A servo motor drives a worm through one pair of spur gears; this is the gear on the motor's shaft. Measure from the motor's flange face toward the shaft's tip.

The shaft is 19 mm in diameter and 40 mm long. Its 6 mm wide key runs from 5 to 37 mm, with its top 11.9 mm from the axis. The motor's centring spigot ends at 3 mm. The mating gear has 45 teeth of module 1.5, 20° pressure angle, on 60.75 mm centres, and lies between 21 and 33 mm. Resetting the worm's play can move it 4 mm toward the motor or 1 mm away, and it must stay in full mesh.

The motor gives 7 N m, reversing, and runs up to 3,000 rpm. The gear goes in with the motor, into a bore 60 mm across that starts at 11 mm. Play at the pitch circle may be 0.05 mm from your side and can't be adjusted later. It runs in oil. Quantity: 600 a year for 300 tables.

The centres leave 36 teeth for this gear. Its 57 mm outside diameter clears the bore by 1.5 mm all round.

The teeth run from 17 to 34 mm. That 17 mm is the mating gear's 12 mm plus its 5 mm of travel, so the mesh keeps its full width at every setting.

Spur teeth give no end thrust, so one M5 set screw on the key is enough to hold the pinion in place. It sits in a 36 mm hub between 5 and 17 mm, because a screw through the toothed part would cut into the teeth. The hub is smaller than the 50.25 mm root diameter, so the hob can run out over it, and it ends 2 mm short of the motor's spigot.

The tooth force is 7/0.027 = 260 N, which is light. Wear matters more, since this play stays. Hence 20MnCr5, hobbed and case-hardened, with the bore ground afterwards. The teeth are thinned by 0.05 mm for the allowed play.

The part in CadQuery (millimetres):

```python
"""Pinion. The motor's flange face is at z = 135, and z falls toward the shaft's tip."""

from math import acos, cos, degrees, pi, radians, sin, tan
import cadquery as cq


def polar(r, angle):
    return r * cos(radians(angle)), r * sin(radians(angle))


PRESSURE_ANGLE = 20
SPUR_MODULE = 1.5
PINION_TEETH = 36
SPUR_BACKLASH = 0.05
GEAR_END = 114
PINION_AT = 101
PINION_END = 118
SET_SCREW_AT = 124
PINION_KEYWAY = (6, 12.3)
TIP_RADIUS = SPUR_MODULE * (PINION_TEETH + 2) / 2
HUB_RADIUS = 18
HUB_END = 130
BORE_RADIUS = 9.5
EDGE = 0.3
SET_SCREW_D, SET_SCREW_DEPTH = 5, 8


def spur_gap(teeth, start, end):
    """One involute gap; a tooth stands on the x axis."""
    r, alpha = SPUR_MODULE * teeth / 2, radians(PRESSURE_ANGLE)

    def flank(height, side):
        radius = r + height * SPUR_MODULE
        phi = acos(min(1, r * cos(alpha) / radius))
        return polar(radius, 180 / teeth + side * degrees(pi / 2 / teeth + SPUR_BACKLASH / 2 / r + tan(phi) - phi - tan(alpha) + alpha))

    left, right = [[flank(height, side) for height in (-1, -0.5, 0, 0.5, 1.1)] for side in (1, -1)]
    return (
        cq.Workplane("XY", origin=(0, 0, start))
        .moveTo(*left[0])
        .spline(left[1:], includeCurrent=True)
        .lineTo(*right[-1])
        .spline(right[-2::-1], includeCurrent=True)
        .threePointArc(flank(-1.25, 0), left[0])
        .close()
        .extrude(end - start)
    )


# Half section, with a chamfer at each outer corner
blank = (
    cq.Workplane("XZ")
    .polyline([
        (BORE_RADIUS + EDGE, PINION_AT),
        (TIP_RADIUS - EDGE, PINION_AT),
        (TIP_RADIUS, PINION_AT + EDGE),
        (TIP_RADIUS, PINION_END - EDGE),
        (TIP_RADIUS - EDGE, PINION_END),
        (HUB_RADIUS, PINION_END),
        (HUB_RADIUS, HUB_END - EDGE),
        (HUB_RADIUS - EDGE, HUB_END),
        (BORE_RADIUS + EDGE, HUB_END),
        (BORE_RADIUS, HUB_END - EDGE),
        (BORE_RADIUS, PINION_AT + EDGE),
    ])
    .close()
    .revolve(360, (0, 0, 0), (0, 1, 0))
)

gap = spur_gap(PINION_TEETH, PINION_AT, PINION_END).val()
gaps = cq.Workplane("XY").polarArray(0, 0, 360, PINION_TEETH).eachpoint(lambda loc: gap.moved(loc))

keyway = cq.Workplane("XY", origin=(PINION_KEYWAY[1] / 2, 0, GEAR_END)).box(
    PINION_KEYWAY[1], PINION_KEYWAY[0], 3 * (PINION_END - PINION_AT)
)

set_screw = (
    cq.Workplane("YZ", origin=(HUB_RADIUS, 0, SET_SCREW_AT))
    .circle(SET_SCREW_D / 2)
    .extrude(-SET_SCREW_DEPTH)
)

result = blank.cut(gaps).cut(keyway).cut(set_screw)
```
